A child stops our toy engine by pushing a ball behind the cab; this part carries the push forward to the brake lever.

x runs forward from the cab front's front face, along the part's centre line. The cab front is 0.4 mm sheet with a slot 1.6 wide and 3.0 high. The part goes in through it from ahead, and the ball is fixed afterwards: its socket is 1.8 high, 1.4 wide and 3.8 deep, with the bottom at x = −35. At x = −21 a wire guide leaves 5 mm of height and stops the part 0.4 mm inboard. At x = 73 the lever has an upright fork, open at the top, with a 1.8 mm gap fore and aft; it lies 2.5 to 3.7 mm outboard. Inboard, the boiler's bands come within 0.8 mm of the centre line. The lever needs a stroke of 3.4 mm forward from x = 0, besides any play in the fork, and pulling back must end against the cab front. Push 10 N, pull 90 N. 8,000 a year.

With the boiler 0.8 mm away, a flat strip on edge fits best: 1.2 mm C45 steel, blanked in one stroke, with the hook bent after and the piece hardened.

The heights do the work. Behind the cab front the rod is 2.6 mm high and slides through the slot. At x = 0 it steps up to 4.6 mm, which the 3 mm slot can't pass, so that shoulder ends the pull. The rear end is a 1.6 mm tang, which leaves 0.1 mm a side for solder in the ball's socket. At 90 N it carries 47 MPa.

In front the strip narrows to 1.6 mm and turns outboard, reaching 5.6 mm from the centre line, well through the fork. The 1.2 mm hook has 0.6 mm of play there, and the fork can drop away below. Pushing 10 N at 3.1 mm offset bends the hook to about 80 MPa. The fork lets the hook slide sideways, so the 73 mm ahead of the cab are a column with a free end: it would buckle at 64 N if clamped at the cab, and at some 45 N with the give of the 21 mm back to the guide, still over four times the push.

CAD program (CadQuery, mm):

```python
"""Stop rod. The cab front's front face, x = 0 in the brief, is at x = -45 here."""

import cadquery as cq

BOILER_REAR = -45

PIVOT = (28, 25)
ROD_T = 1.2
ROD_H = 2.6
ROD_TANG = 1.6
ROD_STEP_X = -74.5
ROD_STOP_H = 4.6
ROD_BEND = 1.8
ROD_HOOK = 3.2
BALL_D, BALL_X = 7.5, -80
BALL_SOCKET_DEPTH = 3.8
ROD_MID = ROD_BEND + ROD_T / 2
TANG_END = BALL_X + BALL_D / 2 - BALL_SOCKET_DEPTH


def rod_edge(end):
    """The rod's upper edge from the tang to its front end. The shoulder meets the cab's front when the brake is off."""
    hook = PIVOT[0] - 4
    return [(TANG_END, ROD_TANG / 2), (ROD_STEP_X, ROD_TANG / 2), (ROD_STEP_X, ROD_H / 2), (BOILER_REAR, ROD_H / 2), (BOILER_REAR, ROD_STOP_H / 2),
            (hook - 4, ROD_STOP_H / 2), (hook, ROD_TANG / 2), (end, ROD_TANG / 2)]


# The section of a bent sheet.
strip = (
    cq.Workplane("XY")
    .moveTo(TANG_END, -ROD_T / 2)
    .lineTo(PIVOT[0] - ROD_MID, -ROD_T / 2)
    .tangentArcPoint((PIVOT[0] + ROD_T / 2, ROD_MID), relative=False)
    .lineTo(PIVOT[0] + ROD_T / 2, ROD_MID + ROD_HOOK)
    .lineTo(PIVOT[0] - ROD_T / 2, ROD_MID + ROD_HOOK)
    .lineTo(PIVOT[0] - ROD_T / 2, ROD_MID)
    .tangentArcPoint((PIVOT[0] - ROD_MID, ROD_T / 2), relative=False)
    .lineTo(TANG_END, ROD_T / 2)
    .close()
    .extrude(ROD_STOP_H, both=True)
)

edge = rod_edge(PIVOT[0] + ROD_T)
outline = (
    cq.Workplane("XZ")
    .polyline([(x, -z) for x, z in edge] + edge[::-1])
    .close()
    .extrude(2 * ROD_HOOK, both=True)
)

result = strip.intersect(outline)
```
